Each slide's carriage must darken one optical fork near each end of its travel. This part, on the carriage's side, does that. Look square at the side; the datum is a point on the mounting face, level with the screw holes.

- M3 threads, 8 mm apart: centred 12 mm left of datum on one slide, 12 mm right on the other. One part must fit both.
- When the carriage touches one bumper, a fork stands 24 mm left, its 5 mm slot centred 17.5 mm out from the face. At the other bumper a fork stands 24 mm right, centred 7.5 mm out.
- Slots open upward; their tops are 8 mm and floors 17 mm below datum.
- A plate bolted on the carriage reaches out over this part; its underside is 6 mm above datum.

Each signal starts 2 mm before touching and lasts while the bumper yields 6 mm. No load; 65 mm/s. Two per machine, 20 a year.

Two signals on two tracks could come from two bent tabs, but then each would need setting. One piece milled from 6061 fixes their spacing for good.

The flags' inner edges are 44 mm apart, 22 mm either side of datum, so each beam goes dark 2 mm before contact. Each flag is 11 mm long and stays in the beam until 9 mm past contact, beyond the bumper's 6 mm.

Flags 2 mm thick run in the middle of the 5 mm slots with 1.5 mm free on each side. They reach 14 mm below the holes, 3 mm short of the slot floors. The bar that joins them is 10 mm high and passes 3 mm over the forks; its top stays 1 mm under the carriage's plate.

Two pairs of 3.4 mm holes, 12 mm left and right of the middle, let the same part serve both slides. Long M3 screws pass through the bar's full 18.5 mm.

The part in CadQuery (millimetres):

```python
"""Vane. Two flags on one bar, with a pair of holes for each side of the carriage.

The brief's datum lies at (-43, 56, 61); z points up and y out of the mounting face, so the brief's left is +x.
"""

import cadquery as cq

CLEARANCE = {3: 3.4, 4: 4.5, 5: 5.5, 6: 6.6, 8: 9}
BODY_W = 114
WING_OUT = 56
SENSOR_T = 13
VANE_X, VANE_GAP, FLAG_L, VANE_T, VANE_Z, VANE_BACK = -43, 44, 11, 2, (47, 66), 10
VANE_SEAT, VANE_HOLES, TRACK_STEP = 12, 8, 10  # each flag has a track of its own
SIDES = (-1, 1)


def span(width):
    return -width / 2, width / 2


VANE_OUT = (BODY_W + SENSOR_T + VANE_T) / 2
VANE_SCREW_Z = VANE_Z[1] - VANE_BACK / 2

vane = cq.Workplane(origin=(VANE_X, WING_OUT, VANE_Z[1] - VANE_BACK)).box(
    VANE_GAP + 2 * FLAG_L, VANE_OUT + TRACK_STEP - WING_OUT, VANE_BACK, centered=(True, False, False)
)
for s, out in zip(SIDES, (VANE_OUT, VANE_OUT + TRACK_STEP)):
    flag = cq.Workplane(origin=(VANE_X + s * (VANE_GAP + FLAG_L) / 2, out - VANE_T, VANE_Z[0])).box(
        FLAG_L, VANE_T, VANE_Z[1] - VANE_Z[0], centered=(True, False, False)
    )
    vane = vane.union(flag)

vane = (
    vane.copyWorkplane(cq.Workplane("XZ", origin=(VANE_X, WING_OUT, VANE_SCREW_Z)))
    .pushPoints([(s * VANE_SEAT + x, 0) for s in SIDES for x in span(VANE_HOLES)])
    .hole(CLEARANCE[3])
)

result = vane
```
